- The user's push button on a server's front. It passes the push to a switch and shows the light of the lamp inside that switch.
- Datum: inner face of the front panel; the switch's axis.
- Panel window: 9.3 x 4.3 mm, its centre 2.3 mm below the axis. The panel's outer face here is 2.1 mm ahead of the datum.
- Switch: plunger tip 6.7 mm behind the datum, click after 1 mm, end of travel after 1.4 mm, 3.5 N.
- A steel sheet lies 7 mm behind the datum, with a 4 x 3.4 mm slot round the plunger.
- Room behind the panel: from 2.3 mm below the window's centre line to 4.1 mm above it.
- Users may push with 50 N, which the switch must not feel.
- 20,000 a year.

The switch clicks at 1 mm and ends at 1.4 mm, so something else has to stop a hard push in between. I let two legs on the button meet the steel sheet. The foot starts 0.2 mm from the plunger, the click comes after 1.2 mm, and the legs land after 1.4 mm, with 0.2 mm of switch travel left. At 50 N the legs carry about 4 MPa.

The cap is 9 x 4 mm, with 0.15 mm of play all round in the window. It stands 1.4 mm proud and is therefore flush when fully pressed. A flange 12 mm wide behind the panel keeps it from falling out, so it needs no clip.

PC V0 in a smoked shade lets the lamp through. A pocket from behind thins the cap's face to 1.3 mm for the same reason. The foot, 3 x 1.8 mm, fits the slot in the sheet and follows the plunger into it.

All features draw front to back, and the tool parts at the flange.

The model, in CadQuery:

```python
"""Power button. +y is the front and +z is up.

The panel's inner face is at y = 518.5, the switch's axis at x = 0, z = 7.3.
"""

import cadquery as cq

FRONT = 520
DRAFT, SKIN = 0.7, 1.5  # mouldings
FLOOR_END = 511.5
BUTTON_GAP = 0.2
SWITCH_CLICK = 1
SWITCH_OVER = 0.4
PLUNGER_TIP = 511.8
BUTTON_TRAVEL = BUTTON_GAP + SWITCH_CLICK + SWITCH_OVER / 2

inside = FRONT - SKIN
back = inside - 1.2

flange = cq.Workplane("ZX", origin=(0, back, 5.825)).rect(6.15, 12).extrude(inside - back)
cap = (
    cq.Workplane("ZX", origin=(0, inside, 5))
    .placeSketch(cq.Sketch().rect(4, 9).vertices().fillet(0.6))
    .extrude(FRONT + 2 - inside, taper=DRAFT)
)
hollow = (
    cq.Workplane("ZX", origin=(0, back, 5))
    .rect(1.6, 6.4)
    .extrude(FRONT + 0.7 - back, taper=DRAFT)
)
plunger = (
    cq.Workplane("XZ", origin=(0, back, 7.3))
    .rect(3, 1.8)
    .extrude(back - (PLUNGER_TIP + BUTTON_GAP), taper=DRAFT)
)
stops = (
    cq.Workplane("XZ", origin=(0, back, 5.85))
    .pushPoints([(-4.8, 0), (4.8, 0)])
    .rect(1.5, 4.7)
    .extrude(back - (FLOOR_END + BUTTON_TRAVEL), taper=DRAFT)  # meet the steel sheet once the switch has clicked
)

button = flange.union(cap).cut(hollow).union(plunger).union(stops)

result = button
```
